The lowest casting of a coffee-serving robot arm stands on a steel plate, with four M8 threads at 77.8 mm radius (50, 140, 230, 320°) and two 6 mm dowels on that radius at 40 and 220°, and holds the first joint's output. Heights count from the plate: that output is a 104.96 mm spigot pointing down, ending at 87 mm, with sixteen evenly spaced radial M3 threads at 95 mm, the first at 11.25°, and a 3 mm dowel 4 mm proud at 49.7 mm radius and 0°; the turning housing's 120 mm rim starts at 99 mm, with a 114 mm recess up to 101.5 mm, and a 0.5 mm slide ring and a 7.5 mm rubber band fill the gap below. An M20 x 1.5 cable socket enters opposite the dowel and its earth lead needs a screw inside; the moment is 360 N m, splashes are daily, and 400 are made a year.

The shape is a hollow cone from a 173 mm foot to a 120 mm top, with bosses inside, and at 400 a year that is a sand casting in A356. Walls run from 9 mm at the foot to about 5 mm at the neck.

Four pockets cut into the cone bring the bolt heads down to seats 19 mm above the plate, and as the moment turns with the arm, the worst-placed bolt pulls about 2.3 kN (360 N m over twice 0.0778 m). One dowel hole is round and the other is a slot 1 mm longer towards the centre, so the pair locates without jamming.

At the top I turn a 105 mm socket with a shoulder at 87 mm and a long lead-in. Its 113 mm collar goes up into the housing's recess and takes sixteen countersunk holes. The cable socket gets a flat 35 mm spot face and a thick boss for its thread. The M4 earth thread sits in an inner boss whose face stays unpainted.

The part in CadQuery (millimetres):

```python
"""Base."""

from math import cos, radians, sin
import cadquery as cq

SHOULDER_HEIGHT = 169
SLIDE_RING = 0.5
PIN = 3
PIN_PLAY = 0.1
SCREW_SINK = 0.2
PITCH = {2: 0.4, 2.5: 0.45, 3: 0.5, 4: 0.7, 6: 1, 8: 1.25}
TAP_DRILL = {2.5: 2.05, 3: 2.5, 4: 3.3, 6: 5, 8: 6.8}
CLEARANCE = {2.5: 2.9, 3: 3.4, 4: 4.5, 6: 6.6, 8: 9}
COUNTERSINK = 2.24  # ISO 10642 head, in diameters
BASE_R, BASE_RIM, BOLT_SEAT, BASE_WAIST = 86.5, 17, 19, 64
BOLT_R, BOLT_ANGLES, DOWEL_ANGLES, DOWEL = 77.8, (50, 140, 230, 320), (40, 220), 6
POCKET_R, POCKET_CIRCLE_R, POCKET_ANGLES = 18, 83, (45, 135, 225, 315)
SOCKET_FACE = -80.5
SOCKET_HEIGHT = 33
SOCKET_BLEND = 4
SOCKET_THREAD = 20
SPOT_FACE = 35
SOCKET_BOSS = 14
DOWEL_SLOT = 1
EARTH_Y = -67
EARTH_FACE = 12
EARTH_BOSS_R = 7
EARTH_SPOT = 16
EARTH_THREAD = 9


class Large:
    """Base, shoulder and elbow joint. z runs along the motor toward the output, x along the branch."""
    r, front, band = 60, 70, 7.5
    collar_r, collar_length, socket_r, throat_r, floor = 56.5, 10, 52.5, 46, 5
    screw, seam_screws = 3, 16
    flange_top = 82
    band_back = front + SLIDE_RING
    next_face = band_back + band
    seam_z = (front + next_face) / 2
    collar_end = next_face - collar_length
    pin_r = socket_r - 2.8


BASE_TOP = SHOULDER_HEIGHT - Large.next_face


def turned(corners, rounds=()):
    """A solid turned about z from corners (r, z), some of them rounded: (corner, radius)."""
    section = cq.Sketch().polygon([*corners, corners[0]])
    for corner, radius in rounds:
        section = section.reset().vertices(cq.selectors.NearestToPointSelector((*corner, 0))).fillet(radius)
    return cq.Workplane("XZ").placeSketch(section.reset()).revolve(360, (0, 0, 0), (0, 1, 0))


def on_surface(edge, body):
    """Whether the middle of an edge lies on the surface of a body."""
    middle = cq.Vertex.makeVertex(*edge.positionAt(0.5).toTuple())
    return body.val().Shells()[0].distance(middle) < 0.01


def polar(r, angle):
    return r * cos(radians(angle)), r * sin(radians(angle))


def spaced(count):
    return [(k + 0.5) * 360 / count for k in range(count)]


def radial(r, angles, z):
    return [cq.Location((0, 0, 0), (0, 0, 1), a) * cq.Location((r, 0, z), (0, 1, 0), 90) for a in angles]


def countersunk(body, places, m, depth):
    """Holes for ISO 10642 heads whose tops lie at the places."""
    mouth, shank = COUNTERSINK * m / 2 + 0.3, CLEARANCE[m] / 2
    screw = turned([(0, -depth), (shank, -depth), (shank, 0.3 - mouth + shank), (mouth, 0.3), (0, 0.3)])
    for place in places:
        body = body.cut(cq.Workplane(obj=screw.val().moved(place)))
    return body


def socket(body, s, height):
    """A collar that takes a spigot, with its shoulder, its dowel hole and its ring of countersunk holes."""
    top, foot, shoulder = height - s.collar_end, height - s.next_face, height - s.flange_top
    collar = turned([
        (s.collar_r, foot), (s.collar_r, top - 0.3), (s.collar_r - 0.3, top),
        (s.socket_r + 0.5, top), (s.socket_r, height - s.band_back - 0.5), (s.socket_r, foot),
    ])  # a long lead-in, so that the spigot does not jam
    bore = cq.Workplane("XY", origin=(0, 0, shoulder)).circle(s.socket_r).extrude(top - shoulder)
    body = body.union(collar).cut(bore)
    places = radial(s.collar_r - SCREW_SINK / 2, spaced(s.seam_screws), height - s.seam_z)
    body = countersunk(body, places, s.screw, s.collar_r - s.socket_r + 1)
    # The dowel in a spigot's end face, which clocks the seam before the screws go in.
    pin = cq.Workplane("XY", origin=(s.pin_r, 0, shoulder)).circle((PIN + PIN_PLAY) / 2).extrude(-(s.floor + 1))
    return body.cut(pin)


def arch(x, half, top):
    plane = cq.Plane(origin=(x, 0, 0), xDir=(0, 1, 0), normal=(1, 0, -0.025))
    corners = [(-half - 2, 4), (half + 2, 4), (half, top), (-half, top)]
    section = cq.Sketch().polygon([*corners, corners[0]]).vertices(">Y").fillet(half - 1).reset()
    return section.moved(plane.location)


def base_skin():
    rim, waist = (BASE_R - 0.5, BASE_RIM - 1), (Large.r + 0.7, BASE_WAIST)
    bell = turned(
        [(0, 0), (BASE_R, 0), rim, waist, (Large.r, BASE_TOP), (0, BASE_TOP)],
        [(rim, 3), (waist, 30)],
    )
    inlet = (
        cq.Workplane("XY")
        .placeSketch(arch(SOCKET_FACE - 2.5, 18, SOCKET_HEIGHT + 18), arch(-52, 22, SOCKET_HEIGHT + 34))
        .loft()
    )
    skin = (
        bell.union(inlet)
        .edges()
        .filter(lambda e: e.geomType() == "BSPLINE" and on_surface(e, bell))
        .fillet(SOCKET_BLEND)
    )
    pocket = turned([(0, 0), (POCKET_R, 0), (POCKET_R + 2, BASE_WAIST), (0, BASE_WAIST)])
    for angle in POCKET_ANGLES:
        skin = skin.cut(pocket.translate((*polar(POCKET_CIRCLE_R, angle), BOLT_SEAT)))
    return skin


def base_room(past=1):
    ceiling = SHOULDER_HEIGHT - Large.flange_top - Large.floor
    top = BASE_TOP + Large.collar_length + past
    hollow = turned(
        [(0, -past), (BASE_R - 9, -past), (BASE_R - 9, BASE_RIM + 3), (Large.r - 5, BASE_WAIST - 2),
         (Large.r - 5, ceiling), (Large.throat_r, ceiling), (Large.throat_r, top), (0, top)],
        [((Large.r - 5, ceiling), 3)],
    )
    earth_boss = (
        cq.Workplane("XY", origin=(0, -BASE_R, EARTH_FACE - 1.5))
        .slot2D(2 * (BASE_R + EARTH_Y + EARTH_BOSS_R), 2 * EARTH_BOSS_R, 90)
        .extrude(BASE_WAIST)
    )
    room = (
        hollow.cut(earth_boss)
        .edges()
        .filter(lambda e: on_surface(e, hollow) and on_surface(e, earth_boss))
        .fillet(2)
    )
    pocket_walls = (
        cq.Workplane("XY", origin=(0, 0, -min(past, 3)))
        .pushPoints([polar(POCKET_CIRCLE_R, a) for a in POCKET_ANGLES])
        .circle(POCKET_R + 6)
        .extrude(BASE_WAIST)
    )
    inlet_boss = INLET.circle((SOCKET_THREAD + 9) / 2).extrude(SOCKET_BOSS)
    return room.cut(pocket_walls).cut(inlet_boss)


INLET = cq.Workplane("YZ", origin=(SOCKET_FACE, 0, SOCKET_HEIGHT))
EARTH = cq.Workplane("XY", origin=(0, EARTH_Y, EARTH_FACE))

base = base_skin().cut(base_room())
base = socket(base, Large, SHOULDER_HEIGHT)

bolts = (
    cq.Workplane("XY")
    .pushPoints([polar(BOLT_R, a) for a in BOLT_ANGLES])
    .circle(CLEARANCE[8] / 2)
    .extrude(BOLT_SEAT)
)
dowel = (
    cq.Workplane("XY")
    .pushPoints([polar(BOLT_R, DOWEL_ANGLES[0])])
    .circle((DOWEL + 0.03) / 2)
    .extrude(BOLT_SEAT)
)
dowel_slot = (
    cq.Workplane("XY")
    .pushPoints([polar(BOLT_R, DOWEL_ANGLES[1])])
    .slot2D(DOWEL_SLOT + DOWEL + 0.03, DOWEL + 0.03, DOWEL_ANGLES[1])
    .extrude(BOLT_SEAT)
)
base = base.cut(bolts).cut(dowel).cut(dowel_slot)

base = base.cut(INLET.circle(SPOT_FACE / 2).extrude(-8))
base = base.cut(INLET.circle(SOCKET_THREAD / 2).extrude(22))

base = base.cut(EARTH.circle(EARTH_SPOT / 2).extrude(-2))  # left bare
base = base.cut(EARTH.circle(4 / 2).extrude(EARTH_THREAD))
base = base.cut(EARTH.circle(TAP_DRILL[4] / 2).extrude(EARTH_THREAD + 2 * PITCH[4]))

result = base
```
